An oil-filled robot platform has a lid that must seal to IP67 with a gap of 1 mm over the housing. Take the platform's centre as origin. The housing's face is a disc of 88.4 mm radius with a nose 82.8 mm wide that reaches x = 134.4. Its main opening has a radius of 82 mm, and a second, 70.3 mm across, is centred at x = 80.25. Ten M6 screws pass: eight at 79 mm radius, at ±38°, ±78°, ±119° and ±161°, and two at (123, ±18). Two 5 mm dowels stand at 80 mm radius, at 180° and -58°. The eight screws and both dowels have bosses of 7.2 mm radius, which reach into the main opening, level with the face. The seal meets oil inside and washing water outside, from 5 to 50 °C. One robot takes one; 400 are built a year.

The face is too narrow and irregular for an O-ring groove: its rim is only 6.4 mm wide and has to pass around ten screws. A flat gasket covers it all, cut in one piece from NBR sheet, which stands oil and water.

The sheet is 1.2 mm thick, so the 1 mm gap squeezes it by 17 %. No metal stop sets that gap; the screws do. They are turned until the lid just lies on the rubber, then each a fifth of a turn more, in small even steps, which takes up the 0.2 mm. Threadlocker holds them there. Its outer edge follows the housing's face. Inside it follows the main opening, but keeps a pad of 7.5 mm radius around each of the eight screws and both dowels. That leaves 4.2 mm of rubber around a 6.6 mm screw hole, 3.9 mm of it on the boss.

The second opening is cut at 73 mm, a little over the bore, so no rubber hangs into it; 5.1 mm remains at the nose's sides. Dowel holes are 5.5 mm, so the gasket drops on easily.

CAD program (CadQuery, mm):

```python
"""Platform gasket."""

import math
import cadquery as cq


def polar(r, angle, centre=(0, 0)):
    return centre[0] + r * math.cos(math.radians(angle)), centre[1] + r * math.sin(math.radians(angle))


CLEAR = {3: 3.4, 4: 4.5, 5: 5.5, 6: 6.6, 8: 9, 10: 11, 16: 17.5}
TURN_MODULE = 1.5
TURN_PINION_TEETH = 18
TURN_WHEEL_TEETH = 89
INPUT = (TURN_MODULE * (TURN_PINION_TEETH + TURN_WHEEL_TEETH) / 2, 0)
PLATFORM_ROUND = 89
NOSE_END = 135
NOSE_HALF = 42
PLATFORM_WALL = 7
GASKET_SHEET = 1.2
PLATFORM_SCREWS = [polar(79, s * a) for a in (38, 78, 119, 161) for s in (1, -1)] + [(123, 18), (123, -18)]
PLATFORM_DOWELS = [polar(80, 180), polar(80, -58)]


def discs(spots, r):
    return cq.Workplane("XY").pushPoints(spots).circle(r).extrude(GASKET_SHEET)


def platform_plan(inset):
    nose = (
        cq.Workplane("XY")
        .polyline([(NOSE_END, 22), (113, NOSE_HALF), (40, NOSE_HALF), (40, -NOSE_HALF), (113, -NOSE_HALF), (NOSE_END, -22)])
        .close()
        .offset2D(-inset, "intersection")
        .extrude(GASKET_SHEET)
        .edges("|Z")
        .filter(lambda e: e.Center().x > 100)
        .fillet(14 - inset)
    )
    return (
        cq.Workplane("XY")
        .circle(PLATFORM_ROUND - inset)
        .extrude(GASKET_SHEET)
        .union(nose)
        .edges("|Z")
        .filter(lambda e: 60 < e.Center().x < 90 and abs(abs(e.Center().y) - NOSE_HALF + inset) < 0.01)
        .fillet(12 + inset)
    )


def platform_inside():
    return (
        cq.Workplane("XY")
        .circle(PLATFORM_ROUND - PLATFORM_WALL)
        .extrude(GASKET_SHEET)
        .cut(discs(PLATFORM_SCREWS[:8] + PLATFORM_DOWELS, 7.5))
    )


def make_platform_gasket():
    return (
        platform_plan(0.6)
        .cut(platform_inside())
        .cut(discs([INPUT], 36.5))
        .cut(discs(PLATFORM_SCREWS, CLEAR[6] / 2))
        .cut(discs(PLATFORM_DOWELS, 2.75))
    )


result = make_platform_gasket()
```
